Background: a glass lifter has two fold-out support legs. Each swings on a hinge beside the chassis and has a roller at its end. This piece is the beam between them.

- Datum: the hinge axis, at the height of the leg's centreline.
- Inner end: welded all round to a plate, 56 × 56, whose face is 78 from the hinge.
- Outer end: welded to the roller fork's cheek, 60 wide and reaching from 30 below the centreline to 55 above it, at 590.
- The roller's centre is at 621. The floor pushes it up with 2.2 kN.
- The inner plate is solid. The cheek has an M12 thread on the centreline, which is plugged while the finished leg is powder-coated in an oven.
- Outdoor use; 400 a year.

The floor's push bends the beam most at the inner end: 2.2 kN × (621 - 78) mm = 1.2 kN·m. A 50 × 50 × 4 tube has a section modulus of about 9.5 cm³, so the stress is near 125 MPa, about a third of the yield of S355. The tube also leaves 3 mm all round on the 56 mm plate for the weld.

It is stock square tube, sawn to 512 mm with square ends, since both neighbours are flat.

With the cheek's thread plugged, both ends are closed, and trapped air would blow through the coating in the oven. A 10 mm vent is therefore drilled through both side walls, 16 mm from the inner end. It sits at mid-height, where upward bending causes almost no stress, and not in the top, where rain would enter.

The model, in build123d:

```python
"""Leg tube."""

from build123d import *

LUG = 12
LEG_TUBE = (50, 4)
LEG_START = 66
LEG_END = 590
LEG_VENT = (10, 94)
FAR = Rot(-90, 0, 0)


def drilled(d, depth, *places):
    """Plain holes; each place stands on the mouth with its z pointing out."""
    add([place * Pos(0, 0, -depth) * Solid.make_cylinder(d / 2, depth) for place in places], mode=Mode.SUBTRACT)


def tube_section(w, h, wall):
    """EN 10219 hollow section, whose corner radius is twice the wall."""
    RectangleRounded(w, h, 2 * wall)
    RectangleRounded(w - 2 * wall, h - 2 * wall, wall, mode=Mode.SUBTRACT)


with BuildPart() as p:
    with BuildSketch(Plane.YZ.offset(LEG_START + LUG)):
        tube_section(LEG_TUBE[0], LEG_TUBE[0], LEG_TUBE[1])
    extrude(amount=LEG_END - LEG_START - LUG)
    drilled(LEG_VENT[0], LEG_TUBE[0], Pos(LEG_VENT[1], LEG_TUBE[0] / 2, 0) * FAR)

result = p.part
```
